- Job: carry a motor's rotor in a robot joint and drive its reducer. 7 N m peak, reversing, up to 2,350 rpm.
- All depths are measured back from the joint's output face.
- Front ball bearing, 17 × 26 × 5: depth 19 to about 24.
- Reducer input: bore 18 with a flat 8.63 from the axis, depth 26 to 43. It is bonded on with retaining compound.
- Aluminium rotor hub, 5 long: depth 44 to 49. It slides on from the front; its bore will be made to suit.
- Rear ball bearing, 17 × 26 × 5, inner ring 19.9 outside: depth 50.5 to 55.5.
- Encoder ring: its 17.06 bore goes over the rear end and seats on the end face at depth 59. It is bonded on too.
- A tube of 11.96 passes right through, turning at output speed. It runs in a polymer bush, 14.04 outside and 6 long, in the rear end.
- 1,500 a year.

Everything but the rear bearing, bush, tube and encoder ring comes on from the front, so the diameters must grow toward the back: 17 for the journal, 17.94 for the reducer input, 18.54 for the hub, then a collar of 19.5. The collar stops the hub in front and the rear bearing behind, and stays below that bearing's 19.9 inner ring.

The bore is 14 throughout. It grips the bush and leaves 1 mm round the tube. Walls are then only 1.5 mm at the journals, and the driving flat is 5.1 mm wide, so I choose 42CrMo4. Even if the whole tube were as thin as at the flat, 7 N m would give under 13 MPa.

The flat lies 8.6 from the axis, just outside the journal's radius. One straight cut from the front end therefore leaves the journal round. The hub seat is 0.04 over an 18.5 bore, for a press fit, and is knurled so that it still holds when the aluminium is warm. The part is turned, and the flat is milled afterwards.

The model, in CadQuery:

```python
"""Medium rotor shaft."""

import cadquery as cq

PRESS = 0.04  # a shaft over its bore
SNUG = 0.008  # the same for thin bearings and on journals
BOND = 0.06  # room for retaining compound
FAR = 400  # clear of any piece

# Diameters
bore = 14
journal = 17 + SNUG
sun = 18 - BOND
seat = 18.5 + PRESS
collar = 19.5

# Places along the axis are depths behind the unit's output face
start = 19  # the back of the output flange
gear_end = 43
board_at = 63.5
rear = board_at - 13  # rear bearing
web = rear - 1.5
hub = web - 5  # the hub's seat is from here to the web
shaft_end = board_at - 4.5

sun_flat = 17 / 2 + 0.1  # from the axis to the flat that drives the reducer input
edge = 0.3

profile = [
    (bore / 2, -start - edge),
    (bore / 2 + edge, -start),
    (journal / 2 - edge, -start),
    (journal / 2, -start - edge),
    (journal / 2, -start - 5),
    (sun / 2, -start - 5),
    (sun / 2, -hub),
    (seat / 2, -hub),
    (seat / 2, -web),
    (collar / 2, -web),
    (collar / 2, -rear + edge),
    (collar / 2 - edge, -rear),
    (journal / 2, -rear),
    (journal / 2, -shaft_end + edge),
    (journal / 2 - edge, -shaft_end),
    (bore / 2 + edge, -shaft_end),
    (bore / 2, -shaft_end + edge),
]
part = cq.Workplane("XZ").polyline(profile).close().revolve(360, (0, 0), (0, 1))

flat_end = gear_end + 0.5
flat = cq.Workplane("XY", origin=(sun_flat, 0, -flat_end)).box(
    FAR, 2 * FAR, flat_end - start, centered=(False, True, False)
)

result = part.cut(flat)
```
